In the battery of a prosthetic knee, eight cells of 18.4 mm diameter lie side by side, joined at their ends by welded metal links 10 mm wide and 0.3 thick, and this part insulates one end of the pack from the sense wires that cross it, at up to 33.6 V. From the lowest cell the centres are at (0, 0), (0, 19.3), (16.7, 28.95), (0, 38.6), (16.7, 48.25), (0, 57.9), (16.7, 67.55) and (10.1, 85.7), linked in that order, alternately on one end and the other. On one of these ends the first and the last cell also have a welded tab each, 10 mm wide, which reaches 12.5 mm from the cell's centre and takes its wires where it stands out from under this part. A wire is soldered to the middle of every link once the part is on, resin is then poured over it, and only 0.7 mm remains above the links for both; two a pack make 600 a year.

A thin, tough film is all that fits: with 0.7 mm for insulation and resin together, I take 0.25 mm of PET, which withstands far more than 33.6 V. It is flat, so it is cut from sheet.

The outline covers each cell's end with a 17 mm disc, just inside the cell's own edge. Between the cells it runs 1 mm past the links on either side, so that a wire lying across can't touch a link's edge. The six cells in the staggered block are covered as one field, which keeps the film in one piece and easy to lay.

Holes of 5 mm lie over the middles of the links, for soldering the wires on. They are half as wide as a link, so nothing else shows through. Each end of the pack has only some of the seven links, and with all seven holes one shape would serve both ends. But a hole without a link would open on the ends of two cells, 2 mm into each, and a sense wire that crosses there would have no film under it. The film is therefore cut in two patterns, 300 of each a year, with holes over its own links only: the first, third, fifth and seventh for one end, the second, fourth and sixth for the end with the tabs. The program draws the first pattern, and with FIRST_LINK set to 2 the second.

CAD program (CadQuery, mm):

```python
"""Cell liner. The lowest cell's centre lies at (-38, -96.1) here, and the list of cells starts at the other end."""

import math
import cadquery as cq

CELL_PITCH = 19.3
CELL_X, CELL_Z, TOP_CELL_LEAN = -38, -38.2, 20
CELL_STEP = CELL_PITCH * math.cos(math.radians(30))
CELLS = [  # in series, from the plus end
    (CELL_X + CELL_STEP - CELL_PITCH * math.sin(math.radians(TOP_CELL_LEAN)), CELL_Z + CELL_PITCH * (0.5 + math.cos(math.radians(TOP_CELL_LEAN)))),
    *((CELL_X + CELL_STEP * (1 - k % 2), CELL_Z - (k - 1) * CELL_PITCH / 2) for k in range(6)),
    (CELL_X, CELL_Z - 3 * CELL_PITCH),
]
LINK_W = 10
LINER_D = 17
LINER_T = 0.25
TAP_HOLE_D = 5
FIRST_LINK = 1  # holes lie over every second link from this one: 1 for the end with four links, 2 for the end with the tabs


def middle(a, b):
    return ((a[0] + b[0]) / 2, (a[1] + b[1]) / 2)


def liner_outline():
    body = cq.Workplane("XY").pushPoints(CELLS).circle(LINER_D / 2).extrude(LINER_T)
    body = body.union(
        cq.Workplane("XY")
        .polyline([CELLS[k] for k in (1, 5, 6, 2)])
        .close()
        .offset2D(LINK_W / 2 + 1, "arc")
        .extrude(LINER_T)
    )
    for a, b in ((CELLS[0], CELLS[1]), (CELLS[6], CELLS[7])):
        angle = math.degrees(math.atan2(b[1] - a[1], b[0] - a[0]))
        body = body.union(
            cq.Workplane("XY")
            .center(*middle(a, b))
            .slot2D(math.dist(a, b) + LINK_W + 2, LINK_W + 2, angle)
            .extrude(LINER_T)
        )
    return body


def tap_points():
    """Where the tap wires are soldered on: the middle of each link."""
    return [middle(a, b) for a, b in zip(CELLS, CELLS[1:])]


holes = (
    cq.Workplane("XY")
    .pushPoints(tap_points()[FIRST_LINK - 1::2])
    .circle(TAP_HOLE_D / 2)
    .extrude(LINER_T)
)

result = liner_outline().cut(holes)
```
